A floor track for a travelling column stands on feet outside its two hollow beams. Each foot tries to twist the beam. This piece sits inside the beam at a foot and passes the twist straight across to a cross member.

- Load: the foot pushes up 32 kN, 70 mm outside the beam's outer face. The rail on top of the beam presses down 45 mm inside that face.
- Beam, measured from the inner face of its outer wall: 112 mm to the outside of the closing strip, which is 8 mm thick. Inside height 164 mm; the two corners at the outer wall have 12 mm inside radius.
- Outside, a 16 mm thick foot rib stands against the lowest 80 mm of the wall, in line with this piece. The cross member butts against the strip, also in line.
- The strip goes on last. After that nobody can weld inside, yet this piece must be joined to the strip, which may be cut to suit.
- Air must pass along the beam during welding and stress relief.
- 720 a year.

The foot's moment about the rail is 32 kN x (70 + 45) mm = 3.7 kN m, and it should cross the beam without bending the thin walls. A flat S235 plate does that, laser-cut and welded in.

It is 16 mm thick, like the rib it backs up. It is 162.5 mm high, with 12 mm radii that follow the bends at the outer wall. That leaves 1.5 mm of play in the beam's 164 mm: at the full height, flanges bent slightly too close would keep it out. Its fillet welds close the gap.

To reach the strip, the plate has a tab 80 mm high and 8 mm long. The tab goes through a slot in the strip, ends flush with its outside and is welded from there. The plate is tacked midway between the flanges, so that the tab meets its slot. If the tab alone carried the moment, its stress would be 3.68e6 / (16 x 80² / 6) = 216 MPa. That is only just under the 235 MPa at which S235 yields, but the beam's flanges, welded to both plate and strip, carry a share.

The two corners beside the strip are clipped by 6 mm. Those gaps join the beam's chambers, so air can escape along it.

The part in CadQuery (millimetres):

```python
"""Beam diaphragm. Takes a foot rib's moment across the beam to the cross member. Its clipped corners vent the beam.

The origin is the middle of the beam's section: x points to the outer wall, whose inner face lies at x = 52, and y points up."""

import cadquery as cq

FOOT_RIB = (115, 80, 16)
BEAM_W = 120
BEAM_H = 180
BEAM_WALL = 8
BEAM_R = 20
BEAM_TAB = 80
BEAM_VENT = 6
FIT_UP = 1.5  # room between the bent flanges, which the fillet welds close

w, h, t = BEAM_W / 2 - BEAM_WALL, (BEAM_H - FIT_UP) / 2 - BEAM_WALL, FOOT_RIB[2]
half = [(w, h), (BEAM_VENT - w, h), (-w, h - BEAM_VENT), (-w, BEAM_TAB / 2), (-BEAM_W / 2, BEAM_TAB / 2)]
plate = (
    cq.Workplane("XY")
    .workplane(offset=-t / 2)
    .polyline(half + [(x, -y) for x, y in half[::-1]])
    .close()
    .extrude(t)
    .edges("|Z and >X")
    .fillet(BEAM_R - BEAM_WALL)
)

result = plate
```
